Needed: 240 a year, two per machine. A pair of these forms the mast by which a robot's brush deck is guided and lifted.

Datum: the deck's top face and the mast's upright axis.
- The deck is 6 mm stainless plate, and the mast is fixed to it for good. The plate ends 67 mm ahead of the axis; a motor flange begins 34 mm behind it.
- Two 14 mm cross pins, 54.5 and 109.5 mm up, join the pair and take the guide links. They are welded in.
- The lifting actuator's 8 mm pin sits 157 mm up, in flanged plastic bushes of 10 mm outside diameter, 5.5 mm long with a 1 mm flange.
- The actuator's eye works between the pair, 25 mm apart inside.
- Load: 216 N lifting, 750 N if jammed, shared by the pair.
- Wet, with detergent.

The deck is stainless and the mast is welded to it, so the cheek is 4 mm stainless 304 too, laser-cut flat.

The foot is 61 mm long for a good weld. It reaches 45 mm forward but only 16 mm back, because the motor flange stands behind. Above the foot the plate is 32 mm wide, which leaves about 9 mm beside each pin hole. It narrows towards the top eye.

The pin holes are cut at 14.2 mm, so the pins slip in before welding. The 10 mm eye is reamed in line with its partner after welding, since heat moves the plates and the two bushes share one pin. Cut at its finished 10 mm, the eye would leave nothing to ream, so the laser cuts it at 9 mm. Once the mast is welded, both eyes are drilled to 9.8 mm and reamed to 10 mm in one set-up.

Strength doesn't set the thickness. A jam puts 375 N on each cheek; across the reamed eye that is 375 / (14 × 4) = 7 MPa. The 4 mm plate gives the bush a seat over nearly its whole barrel.

The part in CadQuery (millimetres):

```python
"""Mast cheek. x runs backward from the mast's axis, y up from the floor; the deck's top face is at y = 68."""

from math import atan2, cos, sin, tan
import cadquery as cq

THICK = 6
PLATE = 4
DECK_Z = 62
DECK_TOP = DECK_Z + THICK
DECK_PIVOT_Z = (140, 195)
DECK_LIFT = 35
MAST_PIN_Z, MAST_EYE_Z = [z - DECK_LIFT / 2 for z in DECK_PIVOT_Z], 225
BUSH_D = 10
REAM_STOCK = 1  # on the eye's diameter: it is drilled and reamed to BUSH_D after welding
EYE_R = 11

# The flanks lean in above the upper pin, through an arc of radius 20
LEAN = atan2(16 - EYE_R, MAST_EYE_Z + EYE_R - MAST_PIN_Z[1])
TANGENT = 20 * tan(LEAN / 2)
BEND_LOW = MAST_PIN_Z[1] - TANGENT
BEND_X, BEND_HIGH = 16 - TANGENT * sin(LEAN), MAST_PIN_Z[1] + TANGENT * cos(LEAN)


def corners_at(y):
    """The outline's corners at height y."""
    return cq.selectors.BoxSelector((-17, y - 0.1, -1), (17, y + 0.1, PLATE + 1))


cheek = (
    cq.Workplane("XY")
    .moveTo(-45, DECK_TOP)
    .lineTo(16, DECK_TOP)
    .lineTo(16, BEND_LOW)
    .tangentArcPoint((BEND_X, BEND_HIGH), relative=False)
    .lineTo(EYE_R, MAST_EYE_Z + EYE_R)
    .lineTo(-EYE_R, MAST_EYE_Z + EYE_R)
    .lineTo(-BEND_X, BEND_HIGH)
    .tangentArcPoint((-16, BEND_LOW), relative=False)
    .lineTo(-16, MAST_PIN_Z[0] - 10)
    .close()
    .extrude(PLATE)
    .edges("|Z").edges(corners_at(MAST_EYE_Z + EYE_R)).fillet(8)
    .edges("|Z").edges(corners_at(MAST_PIN_Z[0] - 10)).fillet(30)
)

cheek = (
    cheek.faces(">Z").workplane(origin=(0, 0, PLATE))
    .pushPoints([(0, z) for z in MAST_PIN_Z]).hole(14.2)
    .faces(">Z").workplane(origin=(0, 0, PLATE))
    .pushPoints([(0, MAST_EYE_Z)]).hole(BUSH_D - REAM_STOCK)
)

result = cheek
```
